Where wires pass through a robot's joint they twist, up to 170 degrees each way, and must be held firmly just outside it. This bracket holds them.

Datum: the point on the flat mounting face straight under the bundle.
- The bundle, 10 or 14 mm thick, runs parallel to the face, 22 mm above it.
- It lies in a rubber cushion with a flat back, 12 x 12 mm, 14 mm to one side of the bundle's middle and centred on its height. The cushion is glued on, and a cable tie goes round it and the bracket.
- Two M4 threads in the face, 32 mm from the datum on that same side, 7 mm to each side of it along the bundle. The screws go in from above.
- A careless pull on the wires may reach 100 N.

Each robot has three: 1,200 a year.

The cushion needs an upright face 14 mm from the bundle, and the screws lie 18 mm further back. An angle of 3 mm sheet joins the two with one bend. Its foot points away from the wires, so a key reaches both screws from above.

The leg is 26 mm wide and 28 mm high, which ends it level with the cushion's upper edge. A slot of 7 x 3.2 mm lies just under the cushion. The tie passes through the slot, round the cushion and back over the top of the leg, so it cannot slip down.

A pull of 100 N across the leg acts about 19 mm above the foot's upper face: 1.9 N m over 39 mm³ is some 50 MPa. A pull away from the mounting face bends the foot harder: at the screws, 32 mm from the bundle's middle, 3.2 N m over the 25.5 mm³ that the holes leave is some 125 MPa, about a third of the yield of S355. The blank is laser-cut, bent with a 3 mm inside radius and zinc-plated.

CAD program (build123d, mm):

```python
"""Cable bracket."""

import math
from build123d import *

def oblong(u0, u1, v0, v1, r):
    return [(u0, v0, r), (u1, v0, r), (u1, v1, r), (u0, v1, r)]


def at_x(x):
    return Plane.YZ.offset(x)


def at_y(y):
    return Plane.XZ.offset(-y)


def at_z(z):
    return Plane.XY.offset(z)


def centred(face, u, v):
    return Plane(face.from_local_coords((u, v)), face.x_dir, face.z_dir)


CLEAR = {3: 3.4, 4: 4.5, 5: 5.5, 6: 6.6, 8: 9, 10: 11, 12: 13.5, 16: 18}  # ISO 273 medium, but for M16, which has 17.5 there
POST_SCREWS = [(-32, -7), (-32, 7)]  # over the threads in the mounting face; the bundle runs along y, above x = 0
POST_GAP = 14
POST_FOOT = 25
POST_WIDTH = 26
POST_NECK = 12
BRACKET_SHEET = 3
BRACKET_TIE = 22
TIE_SLOT = (7, 3.2)


def band(circles, inset=0.0):
    """The face inside tangents that run anticlockwise round circles (u, v, r); a negative r is a hollow."""
    circles = [(Vector(u, v), r - inset) for u, v, r in circles]
    if len(circles) == 1:
        return Face(Wire.make_circle(circles[0][1], Plane(circles[0][0])))
    normals = []
    for (a, ra), (b, rb) in zip(circles, circles[1:] + circles[:1]):
        normals.append(math.atan2((b - a).Y, (b - a).X) - math.acos((ra - rb) / (b - a).length))
    edges = []
    for k, (c, r) in enumerate(circles):
        start, end = normals[k - 1], normals[k]
        turn = (end - start) % math.tau if r > 0 else -((start - end) % math.tau)
        arc = [c + Vector(math.cos(a), math.sin(a)) * r for a in (start, start + turn / 2, end)]
        following, radius = circles[(k + 1) % len(circles)]
        edges += [Edge.make_three_point_arc(*arc), Edge.make_line(arc[2], following + Vector(math.cos(end), math.sin(end)) * radius)]
    return Face(Wire(edges))


def rounded(corners, inset=0.0):
    """The face of a polygon with round corners (u, v, r), moved in by inset."""
    if sum(a[0] * b[1] - a[1] * b[0] for a, b in zip(corners, corners[1:] + corners[:1])) < 0:
        corners = corners[::-1]
    circles = []
    for before, (u, v, r), after in zip(corners[-1:] + corners[:-1], corners, corners[1:] + corners[:1]):
        a, b = Vector(u - before[0], v - before[1]).normalized(), Vector(after[0] - u, after[1] - v).normalized()
        side = math.copysign(1, a.cross(b).Z)
        r = side * max(r - side * inset, min(r, 2))
        centre = Vector(u, v) + Vector(-a.Y - b.Y, a.X + b.X) * ((r + inset) / (1 + a.dot(b)))
        circles.append((centre.X, centre.Y, r))
    return band(circles)


def disc(circle, inset=0.0):
    return band([circle], inset)


def rod(d, start, end, plane=Plane.XY):
    return Solid.make_cylinder(d / 2, abs(end - start), plane.offset(min(start, end)))


def pierced(face, *holes):
    """The face less round holes (d, points) and other faces."""
    tools = [t for h in holes for t in ([h] if isinstance(h, Face) else [disc((u, v, h[0] / 2)) for u, v in h[1]])]
    return face.cut(*tools).face()


def bracket_leg():
    """The tie passes through the slot, round the cushion and over the top."""
    (wide, high), under = TIE_SLOT, BRACKET_TIE - POST_NECK / 2
    return pierced(rounded(oblong(-POST_WIDTH / 2, POST_WIDTH / 2, -5, under + POST_NECK, 4)), rounded(oblong(-wide / 2, wide / 2, under - high, under, 1)))


leg = bracket_leg()

t, half = BRACKET_SHEET, POST_WIDTH / 2
bend = centred(at_y(0), -POST_GAP - 2 * t, 2 * t)
with BuildPart() as p:
    extrude(pierced(rounded(oblong(-POST_GAP - POST_FOOT, 0, -half, half, 4)), (CLEAR[4], POST_SCREWS)).split(at_x(bend.origin.X), Keep.BOTTOM),
            t, dir=(0, 0, 1))
    add(rod(4 * t, -half, half, bend).cut(rod(2 * t, -half, half, bend)).split(at_x(bend.origin.X)).split(at_z(2 * t), Keep.BOTTOM))
    extrude((at_x(-POST_GAP) * leg).split(at_z(2 * t)), t, dir=(-1, 0, 0))

result = p.part
```
